Two pins carry a webcam's barrel between the arms of its yoke, so 200,000 a year. Each goes in from inside the barrel and must stand still with the arm while the barrel tilts.

Distances are along the tilt axis from the camera's middle:
- Arm: 25.3 to 26.7, with a hole 5.9 across and 4.3 between two upright flats. An M2.5 x 5 screw comes in from outside.
- Plastic bush in the barrel: 20.6 to 25.3, bore 7.18.
- On the bush's inner face: a 7 x 10 x 0.5 washer, then a wave spring for a 7 shaft, which must be held at 2.0 high to give 15 N.
- A collar on the bush, inward from 20.6 to 16.6, radius 5.3 to 7.9, filling the lowest 120°. It turns with the barrel, and the pin must stop it after 30° of downward tilt, on either side of the camera with the same pin. Upward, the barrel stops against the yoke at 20°.
- A circuit board passes at 15.75 during assembly.

A hard push at the stop can put 0.36 N m on one pin. There must be no lost motion at the arm. Indoor use.

The pin needs a lug, a round journal and two flats in one small piece. At 200,000 a year, metal injection moulding in 316 stainless steel forms them together; only the M2.5 hole is drilled out and tapped afterwards.

The journal is 6.9 mm across at its outer end, with 0.25° of draft, and runs free in the bush. It is 7.2 mm long, so when its shoulder meets the arm the spring stands at exactly 2.0 mm.

Beyond the shoulder a key 5.8 mm across, with flats 4.2 apart, enters the arm for 1.3 mm. The arm is 1.4 thick there, so the screw clamps the shoulder and not the key's end, and the play on the flats does not show as lost motion.

The head is 10 mm across and 1.5 thick, and ends 0.85 mm short of the passing board. Its upper half widens to a radius of 7.5 mm: that lug meets the collar after 30°. At 0.36 N m it presses with 360/6.4 = 56 N.

The model, in CadQuery:

```python
"""Pivot pin. Goes in from inside the barrel, z outward from the head's outer face, which lies 18.1 mm from the camera's middle; y is up. A screw from outside clamps its shoulder to the arm."""

import math
import cadquery as cq

PIN_DRAFT = 0.25
ARM_X = 25.3
ARM_T = 2.4
RECESS_H = 1
PIN_D, PIN_PLAY, PIN_HEAD_D, PIN_HEAD_T, LUG_R = 7, 0.1, 10, 1.5, 7.5
KEY_D = 5.8
KEY_FLATS = 4.2
KEY_SHORT = 0.1
BUSH_X = 20.6
PLAIN_T = 0.5
SPRING_GAP = 2
THREAD_D = 2.5
JOURNAL_L = PLAIN_T + SPRING_GAP + ARM_X - BUSH_X
PIN_L = JOURNAL_L + ARM_T - RECESS_H - KEY_SHORT


def lean(height, angle):
    return height * math.tan(math.radians(angle))


def double_d(length):
    """A round bar with two flats; its outer end is the key."""
    flats = cq.Workplane("XY").rect(KEY_FLATS, 2 * KEY_D).extrude(length)
    return cq.Workplane("XY").circle(KEY_D / 2).extrude(length).intersect(flats)


def pin_head():
    """Its upper half is the lug that ends the downward tilt."""
    lug = (
        cq.Workplane("XY")
        .moveTo(LUG_R, 0)
        .threePointArc((0, LUG_R), (-LUG_R, 0))
        .close()
        .extrude(-PIN_HEAD_T)
    )
    return cq.Workplane("XY").circle(PIN_HEAD_D / 2).extrude(-PIN_HEAD_T).union(lug)


tapped = True

journal = (PIN_D - PIN_PLAY) / 2
cone = (
    cq.Workplane("XZ")
    .polyline([
        (0, 0),
        (journal + lean(JOURNAL_L, PIN_DRAFT), 0),
        (journal, JOURNAL_L),
        (0, JOURNAL_L),
    ])
    .close()
    .revolve(360, (0, 0, 0), (0, 1, 0))
)
pin = pin_head().union(cone).union(double_d(PIN_L))
if tapped:
    pin = pin.faces(">Z").workplane(origin=(0, 0, 0)).hole(THREAD_D)

result = pin
```
